Two opposed vanes sweep the outlet stage of an oil-sealed vacuum pump; this is one of the identical pair.

- Datum: rotor axis. Rotor 47.97, with a slot 6 wide straight through the axis.
- Stator bore 60, its centre 6 from the rotor axis; the vane's tip rides on this wall all the way round.
- Steel rotor and iron walls; the end walls are 20 apart.
- One coil spring, 3.2 outside and 35 free, lies between the pair at mid-length and should work at about 27.
- 1,400 rpm, warm oil to 80 °C, water vapour at times.
- The vane must neither jam when hot and damp nor touch its partner.
- 10,000 a year.

The tip slides on iron at up to 5.3 m/s (36 mm radius at 1,400 rpm), so I want a light material that runs well in oil. Phenolic laminate does that, and it is milled from sheet.

Height decides the fit. At 28 mm the two roots come within 2.7 mm of each other and never meet, and at full reach 16 mm of the vane is still in the slot.

The tip has a 3 mm radius, because the angle between vane and wall changes through each turn.

Laminate swells when hot and damp. I make the vane 19.93 mm long between walls 20 mm apart, and 5.94 mm thick in the 6 mm slot.

A pocket in the root, 3.5 mm across and 12 mm deep, guides the spring. Two pockets and the gap between the roots give it 26.7 to 28 mm. Beside the pocket 1.2 mm of laminate remains on each face.

The part in OpenSCAD (millimetres):

```openscad
// Short vane. The origin is the middle of its root, not the rotor axis;
// x runs parallel to that axis and z points to the tip.

$fn = 96;

SECOND_L = 20;
VANE_T = 6;
VANE_H = 28;
POCKET_D = 3.5;
POCKET_DEPTH = 12;
VANE_PLAY = 0.06;
SHORT_VANE_L = SECOND_L - 0.07;
length = SHORT_VANE_L;
eps = 0.01;

// Round-tipped section, trimmed to the running width
module vane_profile() {
    width = VANE_T - VANE_PLAY;
    intersection() {
        union() {
            translate([-VANE_T / 2, 0])
                square([VANE_T, VANE_H - VANE_T / 2]);
            translate([0, VANE_H - VANE_T / 2])
                circle(d = VANE_T);
        }
        translate([-width / 2, 0])
            square([width, VANE_H + eps]);
    }
}

difference() {
    rotate([90, 0, 90])
        linear_extrude(height = length, center = true)
            vane_profile();

    // Spring pocket
    translate([0, 0, -eps])
        cylinder(d = POCKET_D, h = POCKET_DEPTH + eps);
}
```
